- The tongue of a quarter-turn lock on an outdoor cabinet door. It must hold the door and pull it tight onto a foam seal.
- Lock spindle: ends in an 8 mm square, 4.56 mm long, with an M6 thread in its end for a screw and spring washer.
- Frame: a steel sheet whose opening edge runs 35 mm from the spindle's axis. With the door fully shut, the sheet's inner face is level with the shoulder of the square.
- Motion: 90°, from parallel to that edge to square across it; it locks clockwise, seen from outside.
- Before locking, the seal may hold the door up to 3 mm off.
- Key torque about 1 N m. 200 a year.

The cam slides on the frame under load each time, so I use S355 plate, laser cut and zinc-plated. At 4.76 mm it is 0.2 mm thicker than the square is long. The screw therefore clamps the cam itself and leaves no rattle.

It reaches 43 mm from the axis, which puts 8 mm behind the frame. Turned parallel to the edge, its 26 mm width stays 22 mm clear, and the door opens freely. The square hole is 8.1 mm.

A ramp ground along one long edge does the pulling. It rises 3.5 mm at 17°, so the edge starts 1.3 mm thick, slips behind the frame, and draws the door in as the key turns. The corner that meets the frame first is rounded by 4 mm, so it touches 0.8 mm in from the edge. A ramp of 3 mm at 15° would be only 2.8 mm deep there, and the cam would strike a frame that is 3 mm too near by 0.2 mm. This one is 3.2 mm deep there, and clears it by 0.2 mm. Past the ramp the face is flat, so seal pressure can't turn the lock back.

CAD program (CadQuery, mm):

```python
"""Lock cam."""

from math import radians, tan
import cadquery as cq

PL5 = 4.76
LOCK_SQUARE = 8
CAM_L = 43
CAM_W = 26
CAM_T = PL5
RAMP_H = 3.5  # leaves 3.2 where the rounded corner first meets the frame
RAMP_ANGLE = 17

y = CAM_W / 2
plate = (
    cq.Workplane("XY", origin=(-CAM_L, 0, 0))
    .box(CAM_L + y, CAM_W, CAM_T, centered=(False, True, False))
    .edges("|Z and <X")
    .fillet(4)
    .edges("|Z and >X")
    .fillet(10)
)
square = cq.Workplane("XY").rect(LOCK_SQUARE + 0.1, LOCK_SQUARE + 0.1).extrude(CAM_T)
ramp = (
    cq.Workplane("YZ")
    .polyline([(-y, 0), (RAMP_H / tan(radians(RAMP_ANGLE)) - y, 0), (-y, RAMP_H)])
    .close()
    .extrude(CAM_L, both=True)
)  # this ramp draws the door onto its seal

result = plate.cut(square).cut(ramp)
```
